- Counter face for the lined disc of a spring-applied brake that parks a robot on slopes.
- The disc is 33 mm across and presses with enough force to hold 0.5 N m. It normally closes at standstill, and rubs only at the end of an emergency stop or after a fault.
- The plate lies in a recess of the motor's end shield, 47.2 mm across and 1.5 deep, and must finish flush with its rim.
- Three M3 screws on a 40 mm circle pass through the brake's pillars and the plate into the shield.
- A 12 mm shaft turns in the middle.
- It is a wearing part, changed together with the disc. Ten a year.
- Closed housing, up to about 100 °C.

A wearing face should be cheap to swap and hard enough not to score. That points to hardened spring steel strip, which comes flat and ground in 1.5 mm, just the recess's depth. Laser cutting leaves the ground faces alone, and tumbling takes off the burr that would hold the plate off its seat.

The outside is 47 mm, 0.1 mm clear of the recess all round. The 14 mm bore clears the shaft by 1 mm and leaves the disc a wide ring to bear on.

Three 3.4 mm holes let the brake's own screws clamp the plate, so it needs no fastening of its own. They take the torque easily: 0.5 N m at 20 mm radius is 25 N, about 8 N a screw.

CAD program (FreeCAD, mm):

```python
"""Friction plate. The brake's counter face, of hardened and ground strip; the brake's three pillars clamp it, and it is changed with the disc."""

import math
import FreeCAD as App
import Part
from FreeCAD import Vector

CLEAR = {2: 2.4, 3: 3.4, 4: 4.5, 5: 5.5, 6: 6.6, 8: 9}


def circle_of(radius, count, start=0):
    return [(radius * math.cos(a), radius * math.sin(a)) for a in (math.radians(start + 360 * k / count) for k in range(count))]


FRICTION_PLATE = (47, 14, 1.5)  # outside, bore, thickness
BRAKE_SCREWS = circle_of(20, 3, 90)


def holes(points, d, depth):
    return [Part.makeCylinder(d / 2, depth, Vector(x, y, 0)) for x, y in points]


def disc_with_holes(outside, bore, thickness, *patterns):
    disc = Part.makeCylinder(outside / 2, thickness)
    for points, d in (([(0, 0)], bore), *patterns):
        disc = disc.cut(holes(points, d, thickness))
    return disc


result = disc_with_holes(*FRICTION_PLATE, (BRAKE_SCREWS, CLEAR[3]))
Part.show(result)
```
